- Closes the top of a robot's chest frame and carries its neck.
- Datum: the plate's underside, on the side frames' tops, at the torso's middle; y to the rear.
- Side frames: x = ±80 to ±100, y ±75. M4 threads at (±90, ±67). M8 lifting eyes screw into the frames at (±90, −50) and are locked by nuts on this plate.
- Neck servo: hangs below, with its axis at (0, 5). Its 32 mm output boss rises 8 mm above the datum and must stand clear of the plate. Six M2.5 threads on a 40 mm circle.
- Ready-made head leads pass up behind the neck with their plugs on, and need 48 × 20 mm.
- Load: 11 N m peak from the neck, and about 2.5 kg of head.
- One for each of 100 robots a year.

This is a flat 200 × 150 mm plate, milled from 6061, with every hole and window cut straight through. The lifting eyes pull on the side frames, so the neck alone sets its thickness.

The neck's moment is highest in stress beside the rear lead window, where two strips 12 mm wide remain. If all 11 N m went that way, 5 mm of thickness would see 11,000 / (24 × 25 / 6) = 110 MPa, well below the yield of 276. At 3 mm it would be 306 MPa, which is too much.

The servo's boss turns in a 34 mm hole with 1 mm all round and stands 3 mm above the plate. Two side windows, 40 × 120 mm, take out metal that carries little.

The model, in CadQuery:

```python
"""Top plate."""

import cadquery as cq

NECK_Y = 5
CLEAR = {2: 2.4, 2.5: 2.9, 3: 3.4, 4: 4.5, 5: 5.5, 6: 6.6, 8: 9}

TORSO_HALF = 100
# forearm roll and neck
SERVO_HUB_D = 32
SERVO_MOUNT_PCD = 40
FRAME_IN = 80
FRAME_Y = 75
TOP_T = 5
FRAME_MID = (FRAME_IN + TORSO_HALF) / 2
TOP_BOLTS = (-67, 67)
EYE_Y = -50

windows = (
    cq.Sketch()
    .push([(-56, 0), (56, 0)])
    .rect(40, 120)
    .reset()
    .vertices()
    .fillet(10)
)
slot = cq.Sketch().rect(48, 20).vertices().fillet(9)

plate = (
    cq.Workplane("XY")
    .box(2 * TORSO_HALF, 2 * FRAME_Y, TOP_T, centered=(True, True, False))
    .edges("|Z")
    .fillet(3)
)
plate = plate.cut(cq.Workplane("XY").placeSketch(windows).extrude(TOP_T))
plate = plate.cut(cq.Workplane("XY", origin=(0, 52, 0)).placeSketch(slot).extrude(TOP_T))

plate = (
    plate.faces(">Z")
    .workplane(origin=(0, NECK_Y, TOP_T))
    .pushPoints([(0, 0)])
    .hole(SERVO_HUB_D + 2)
    .polarArray(SERVO_MOUNT_PCD / 2, 30, 360, 6)
    .hole(CLEAR[2.5])
)
plate = (
    plate.faces(">Z")
    .workplane(origin=(0, 0, TOP_T))
    .pushPoints([(x, y) for x in (-FRAME_MID, FRAME_MID) for y in TOP_BOLTS])
    .hole(CLEAR[4])
    .pushPoints([(-FRAME_MID, EYE_Y), (FRAME_MID, EYE_Y)])
    .hole(CLEAR[8])
)

result = plate
```
